Housing of a small air-driven rotary actuator: two toothed pistons, side by side, turn an upright shaft between them. Datum: underside, below the shaft; x along the pistons, z up.

- Pistons: axes y ±15.2, z 14.5; 18 mm bores. Their seals, 18.4 mm free, cross the pinion's opening during fitting, then stay beyond x ±16.
- Pinion: 18.6 mm across, z 8.5 to 20.5, fitted from above.
- Lower bearing: 19 × 5, from z 2.
- Bearing retainer: 39 mm across, 4 mm deep in the top face (z 29); four M3 screws, radius 16.5, 16° from x.
- Covers at x ±51: M5 bolts at (y, z) = (0, 24) and (±25.2, 4.5); gaskets 1.5 mm high.
- Air path, 3 mm, end to end at y ±24.7, z 24.
- Bracket: at x ±25, M8 from above or M6 from below; 4 mm pin, radius 25, 45°.
- Round 4 mm switches along the sides.
- 1.0 MPa; 20,000 a year.

Bores, air paths and switch grooves all run the full length, so one extruded section in 6063-T6 provides them. At 20,000 a year that pays for the die. The piece is sawn, its bores are reamed to 18 mm, and anodising hardens the surface.

The section is 63 × 29 mm, with 5.5 mm above and below each bore and 2.9 mm between bore and air path. The M8 threads sit between the bores with 2.2 mm to each. Under the retainer's recess, 1 mm of metal is left above the bores at their widest.

A seal lip would catch on the edge of the pinion's opening. The bore is therefore eased to 19 mm over 17 mm of length, with a 14° ramp at each end. The easing ends at x ±10.5, well short of the seals' working range.

The gasket recesses are 1.2 mm deep, which squeezes the 1.5 mm cord by 20%. M6 bolt heads sink into 11 mm counterbores in the underside.

The part in CadQuery (millimetres):

```python
"""Body."""

import math
import cadquery as cq

SIDES = (-1, 1)
LEAD_IN = 0.4  # lead-in of the bores, chamfer of the M8 threads, rounding of the side grooves' edges
EDGE = 0.3  # broken edge
BODY_L, BODY_W, BODY_H, BODY_R = 102, 63, 29, 0.6
AXIS_H = BODY_H / 2
BORE, BORE_Y = 18, 15.2  # bored to position and reamed H7
BORES = [(s * BORE_Y, 0) for s in SIDES]
PASSAGE_D, PASSAGE_Y, PASSAGE_V = 3, 24.7, 9.5  # lengthwise air passages
PASSAGES = [(s * PASSAGE_Y, PASSAGE_V) for s in SIDES]
GROOVE_D, GROOVE_MOUTH, GROOVE_Y, GROOVE_V = 4.3, 3.2, 29.2, 5  # for round 4 mm cylinder switches
GROOVES = [(s * GROOVE_Y, t * GROOVE_V) for s in SIDES for t in SIDES]
FLUTE_R, FLUTE_DEPTH = 2.4, 1.7  # hollow between the switch grooves
TOP_BOLT, CORNER_BOLT = (0, 9.5), (25.2, -10)
BOLTS = [TOP_BOLT, *[(s * CORNER_BOLT[0], CORNER_BOLT[1]) for s in SIDES]]
MOUNT_PITCH, MOUNT_SINK_D, MOUNT_SINK_H = 50, 11, 6.5  # counterbores for ISO 4762 M6 from below
MOUNTS = [(s * MOUNT_PITCH / 2, 0) for s in SIDES]
DOWEL_D, DOWEL_DEPTH, DOWEL_R, DOWEL_ANGLE = 4, 2.5, 25, 45  # locating hole H9 for an ISO 2338 pin
DOWEL = (DOWEL_R * math.cos(math.radians(DOWEL_ANGLE)), DOWEL_R * math.sin(math.radians(DOWEL_ANGLE)))
DOWEL_DRILL = (3.8, 3.1)
GEAR_ROOM_D = 19.6
EASE_D, EASE_HALF, EASE_ANGLE = 19, 8.5, 14  # each bore is eased round its gear window, with a ramp at each end for the seal's lip
EASE_END = EASE_HALF + (EASE_D - BORE) / 2 / math.tan(math.radians(EASE_ANGLE))
BOLT_TAP = (5, 0.8, 4.2, 10.5, 12.5)
SCREW_TAP = (3, 0.5, 2.5, 5.5, 6.5)
MOUNT_TAP = (8, 1.25, 6.8, 16, 26)
BEARING_D = 19
BEARING_W = 5
BEARING_SHOULDER_D = 16.5
LOWER_BEARING_Z = 2
RECESS_D = 39
RETAINER_T = 4
RECESS_Z = BODY_H - RETAINER_T
SCREW_R = 16.5
SCREW_ANGLE = 16
SCREWS = [(s * SCREW_R * math.cos(math.radians(SCREW_ANGLE)), t * SCREW_R * math.sin(math.radians(SCREW_ANGLE))) for s in SIDES for t in SIDES]
SHOULDER_Z = (LOWER_BEARING_Z + BEARING_W, RECESS_Z)
SEAT_DEPTH = 1.2
GASKET_SEAT_D = 21.6
TRACK_W = 6
WEB_SEAT_W = 2


def hole(d, depth, mouth=0, drill=None, point=118):
    """The room of a hole below z = 0: d to depth, a chamfered mouth, and beyond it the drill's (diameter, depth)."""
    r, end = (drill[0] / 2, drill[1]) if drill else (d / 2, depth)
    outline = [(0, 0), (d / 2 + mouth, 0), (d / 2, -mouth), (d / 2, -depth), (r, -depth), (r, -end), (0, -end - r / math.tan(math.radians(point / 2)))]
    return cq.Workplane("XZ").polyline(list(dict.fromkeys(outline))).close().revolve(360, (0, 0), (0, 1)).val()


def tapped(tap, mouth=EDGE, point=140):
    d, _, drill, thread_depth, drill_depth = tap
    return hole(d, thread_depth, mouth, (drill, drill_depth), point)


def placed(room, workplane, points):
    """Copies of a room at points of a workplane."""
    return workplane.pushPoints(points).eachpoint(lambda loc: room.moved(loc), True)


def end_face(side):
    """An end face of the body, with z pointing out of it: 1 is the end at +x, -1 the end at -x."""
    return cq.Plane(origin=(side * BODY_L / 2, 0, AXIS_H), xDir=(0, side, 0), normal=(side, 0, 0))


body = (
    cq.Workplane(end_face(1))
    .rect(BODY_W, BODY_H)
    .extrude(-BODY_L)
    .edges("|X")
    .fillet(BODY_R)
    .pushPoints([(math.copysign(BODY_W / 2, y), v) for y, v in GROOVES])
    .rect(BODY_W - 2 * GROOVE_Y, GROOVE_MOUTH)
    .cutBlind(-BODY_L)
    .pushPoints(GROOVES)
    .circle(GROOVE_D / 2)
    .cutBlind(-BODY_L)
    .pushPoints([(s * (BODY_W / 2 - FLUTE_DEPTH + FLUTE_R), 0) for s in SIDES])
    .circle(FLUTE_R)
    .cutBlind(-BODY_L)
    .edges("|X")
    .filter(lambda e: abs(e.Center().y) > GROOVE_Y and abs(e.Center().z - AXIS_H) < GROOVE_V + GROOVE_MOUTH)
    .fillet(LEAD_IN)
    .pushPoints(BORES)
    .circle(BORE / 2)
    .cutBlind(-BODY_L)
    .pushPoints(PASSAGES)
    .circle(PASSAGE_D / 2)
    .cutBlind(-BODY_L)
)

lead_in = cq.Solid.makeCone(BORE / 2 + LEAD_IN, BORE / 2, LEAD_IN / math.tan(math.radians(30)), cq.Vector(0, 0, 0), cq.Vector(0, 0, -1))
for side in SIDES:
    face = cq.Workplane(end_face(side))
    gasket_recess = (
        face.rect(2 * BORE_Y, WEB_SEAT_W)
        .extrude(-SEAT_DEPTH)
        .pushPoints(BORES)
        .circle(GASKET_SEAT_D / 2)
        .extrude(-SEAT_DEPTH)
        .pushPoints(PASSAGES)
        .circle(TRACK_W / 2)
        .extrude(-SEAT_DEPTH)
    )
    body = body.cut(gasket_recess)
    body = body.cut(placed(lead_in, face.workplane(offset=-SEAT_DEPTH), BORES))  # lead-in for the lip seals
    body = body.cut(placed(tapped(BOLT_TAP), cq.Workplane(end_face(side)), BOLTS))

top = cq.Workplane("XY", origin=(0, 0, BODY_H))
body = body.cut(placed(hole(RECESS_D, RETAINER_T, EDGE, point=180), top, [(0, 0)]))
body = body.cut(placed(tapped(MOUNT_TAP, LEAD_IN), top, MOUNTS))
body = body.cut(placed(hole(DOWEL_D, DOWEL_DEPTH, EDGE, DOWEL_DRILL, 140), top, [DOWEL]))

# gear room, lower bearing seat and its shoulder
mouth = SHOULDER_Z[0]
gear_room = (
    cq.Workplane("XZ")
    .polyline([
        (0, 0), (BEARING_SHOULDER_D / 2, 0), (BEARING_SHOULDER_D / 2, LOWER_BEARING_Z), (BEARING_D / 2, LOWER_BEARING_Z), (BEARING_D / 2, mouth - EDGE),
        (GEAR_ROOM_D / 2, mouth), (GEAR_ROOM_D / 2, RECESS_Z), (0, RECESS_Z),
    ])
    .close()
    .revolve(360, (0, 0), (0, 1))
)
body = body.cut(gear_room)

for y, _ in BORES:
    easing = (  # easing round the gear window
        cq.Workplane("XY", origin=(0, y, AXIS_H))
        .polyline([(-EASE_END, 0), (EASE_END, 0), (EASE_END, BORE / 2), (EASE_HALF, EASE_D / 2), (-EASE_HALF, EASE_D / 2), (-EASE_END, BORE / 2)])
        .close()
        .revolve(360, (0, 0), (1, 0))
    )
    body = body.cut(easing)

body = body.cut(placed(tapped(SCREW_TAP, 0), cq.Workplane("XY", origin=(0, 0, RECESS_Z)), SCREWS))
body = body.cut(cq.Workplane("XY").pushPoints(MOUNTS).circle(MOUNT_SINK_D / 2).extrude(MOUNT_SINK_H))

result = body
```
